Two covers close the drum-shaped body of a household robot, one in front and one behind. One design should serve both places. Heights are from the floor.
- A round deck, 276.5 in radius, has its top at 610. The cover ends flush with it.
- Below, the front has a lower cover of 276.7 outside radius that reaches up to 165 and must be overlapped. The rear one has a flat top at 151.5.
- The two covers meet at the sides, where a separate strip hides the seam.
- Behind each cover a laser scanner looks out at 405 high. It needs a free view at least 30 high and 50 degrees to each side of the middle.
- Behind each cover also stand twelve ultrasonic range sensors of 40 kHz, 235 high and 15 degrees apart, the outermost 82.5 degrees to each side of the middle. Their faces are 13 wide, lie at 258.8 radius and need a free way out.
- A separate rib inside the top edge holds the cover to the deck.
- It must be light enough for one person to lift off, and withstand wiping and light knocks. Twenty a year.

The cover carries nothing but itself, and the shape is a plain half cylinder. So I cut 2 mm ABS flat by laser, slot and holes included, and bend it hot over a drum. The same drum and the same blank serve front and rear.

- The inside radius is 277: 0.5 outside the deck and 0.3 outside the lower cover.
- It stands from 152 to 610 high, so it laps 13 mm over the lower cover in front, clears the rear one's top by 0.5 and ends level with the deck.
- It spans 89.8 degrees to each side. The pair then leaves about 2 mm at each seam, room for cutting and bending errors under the strip.
- The scanner's slot is 40 high, from 385 to 425, and runs 53 degrees to each side. That leaves 5 mm above and below the view asked for. Beyond its ends the sheet stays whole at that height and ties top to bottom.
- A sheet left whole at 235 high would blind all twelve range sensors, as 2 mm ABS throws their sound back. So the blank has twelve holes of 30 diameter at that height, 15 degrees apart, from 82.5 degrees on one side to 82.5 on the other. The sensors' faces lie 20 mm behind the cover's outside, so their sound can spread about 23 degrees to each side. The outermost holes end 20 mm short of the sheet's side edges, which leaves room for the seam's strip.

The part in CadQuery (millimetres):

```python
"""Drum skin. Front and rear are alike."""

import cadquery as cq

DECK_TOP = 610
SKIN_T, SKIN_R, SKIN_Z = 2, 277, 152  # SKIN_R: the skins' inside
SKIN_HALF = 89.8  # half the angle that one skin spans
SCAN_Z, SCAN_H, SCAN_HALF = 405, 40, 53
SONAR_Z, SONAR_HOLE = 235, 30
SONAR_ANGLES = [15 * k - 82.5 for k in range(12)]  # a hole in front of each range sensor


def arc_of(inner, width, half, low, high):
    """A wall that stands so many degrees to each side of +x."""
    return (
        cq.Workplane("XZ")
        .moveTo(inner + width / 2, (low + high) / 2)
        .rect(width, high - low)
        .revolve(2 * half, (0, 0, 0), (0, 1, 0))
        .rotate((0, 0, 0), (0, 0, 1), -half)
    )


skin = arc_of(SKIN_R, SKIN_T, SKIN_HALF, SKIN_Z, DECK_TOP)
skin = skin.cut(arc_of(SKIN_R - 2, SKIN_T + 4, SCAN_HALF, SCAN_Z - SCAN_H / 2, SCAN_Z + SCAN_H / 2))

sonar_hole = (
    cq.Workplane("YZ", origin=(SKIN_R, 0, SONAR_Z))
    .circle(SONAR_HOLE / 2)
    .extrude(3 * SKIN_T, both=True)
)
for a in SONAR_ANGLES:
    skin = skin.cut(sonar_hole.rotate((0, 0, 0), (0, 0, 1), a))

result = skin
```
